Background: the upright wall at the heel of a truck's forks rises 120 mm behind the body's deck, on an arc of 140 mm radius. Its top needs an edge that stiffens it and closes the space toward the deck. Make 200 a year.

Datum: the middle of the wall's top edge, on the face toward the deck; y runs toward the deck, z up.

- The wall is 6 mm steel, 692 mm wide, with its upper corners cut off at 45°, 16 mm each way.
- The deck's edge stands at y = 24, z = +3 with the forks down. The forks first move up and away from it.
- The body's side panels stand at x = ±354. The deck's own sides hang inside them, at x = ±351.2, from y = 24 on.
- A curved 2 mm apron, 683.6 mm wide, hangs below the edge through (y, z) = (20, −4), (30, −37), (32, −71), (25, −104), (11, −135). Its ends must be closed, so no finger gets behind it.
- Pallets and hands knock against it.

One strip can do both jobs: a flange along the wall's top, bent down at each end into a leg that covers the apron's end. I use 4 mm S235, which takes knocks and welds easily to the 6 mm wall.

The strip is 692 mm wide outside, like the wall, so it keeps 8 mm from the side panels, and 5.2 mm from the deck's sides where the legs reach past y = 24. Two 45° bends at each end run parallel to the wall's cut corners, 4 mm inside them. The top flange is 21 mm deep, which leaves 3 mm to the deck's edge with the forks down; the forks then move away from it.

The legs run down to z = −135, where the apron ends. From z = −37 down their free edges follow the apron's own points, so they are up to 32 mm deep and keep the same gap to the deck there as the apron does. Between the legs 684 mm remains, 0.2 mm a side for the weld.

Higher up, the legs' free edges stay at y = 21 only down to z = −14, and run straight from there to (30, −37). At that corner the apron's 2 mm sheet lies between y = 20.8 and 22.9, so the edge meets it and the ends are closed. With the corner at z = −30 the edge would run behind the apron, and leave a slit up to 4.7 mm wide between z = −15 and −35.

The top flange also has two 10 mm holes, at x = ±250. The rim is laser-cut, folded, welded to the wall and powder-coated with it.

CAD program (CadQuery, mm):

```python
"""Heel rim. Here z is measured from the floor with the forks down, so the wall's top edge is at z = 887; y = 0 is the wall's face, and the deck lies toward -y."""

import cadquery as cq
from math import cos, radians, sin, sqrt, tan


def polar(radius, angle, about=(0, 0)):
    return about[0] + radius * cos(radians(angle)), about[1] + radius * sin(radians(angle))


def around(about, spots):
    return [(about[0] + u, about[1] + v) for u, v in spots]


SIDES = (-1, 1)
SEAM = 0.2  # gap at a weld
HEEL = 565
DECK_BACK = 535
DECK_HALF = 332
HEEL_T, HEEL_HALF, HEEL_TOP, HEEL_RIM, RIM_T = 6, 346, 887, 27, 4
HEEL_FRONT = HEEL - HEEL_T
STROKE, LINK = 120, 140
LINK_RUN = sqrt(LINK**2 - (STROKE / 2) ** 2)
APRON_ANGLES = range(156, 213, 14)
APRON = [polar(LINK, a, (DECK_BACK + 5.5 + LINK_RUN, HEEL_TOP - RIM_T - SEAM - LINK * sin(radians(APRON_ANGLES[0])))) for a in APRON_ANGLES]


def both_sides(half):
    """The corners of an outline's right half, followed by their mirror images."""
    return [*half, *((-p[0], *p[1:]) for p in half[::-1])]


def arch(half, radius, depth):
    """A block from y = 0 toward -y, with its corners rounded except at the foot."""
    return (
        cq.Workplane("XZ")
        .polyline(both_sides(half))
        .close()
        .extrude(depth)
        .edges("|Y and (not <Z)")
        .fillet(radius)
    )


slant, deep, low = HEEL_HALF - DECK_HALF + 2, HEEL_RIM - HEEL_T, APRON[-1][1]
bend = RIM_T * tan(radians(22.5))  # the inner corners' shift along the sheet at a 45 degree bend

outside = arch([(HEEL_HALF, low), (HEEL_HALF, HEEL_TOP - slant - 6), (HEEL_HALF - slant - 6, HEEL_TOP)], 2 * RIM_T, 2 * deep)
inside = arch(
    [
        (HEEL_HALF - RIM_T, low),
        (HEEL_HALF - RIM_T, HEEL_TOP - slant - 6 - bend),
        (HEEL_HALF - slant - 6 - bend, HEEL_TOP - RIM_T),
    ],
    RIM_T,
    2 * deep,
)
side = (
    cq.Workplane("YZ")
    .polyline([(0, low), (0, HEEL_TOP), (-deep, HEEL_TOP), (-deep, HEEL_TOP - 14), *around((-HEEL_FRONT, 0), APRON[1:])])  # from 14 below the top, the legs' edges stay within the apron's thickness
    .close()
    .extrude(HEEL_HALF, both=True)
)
holes = (
    cq.Workplane("XY", origin=(0, 0, HEEL_TOP))
    .pushPoints([(s * 250, -deep / 2) for s in SIDES])
    .circle(10 / 2)
    .extrude(-RIM_T)
)

result = outside.cut(inside).intersect(side).cut(holes)
```
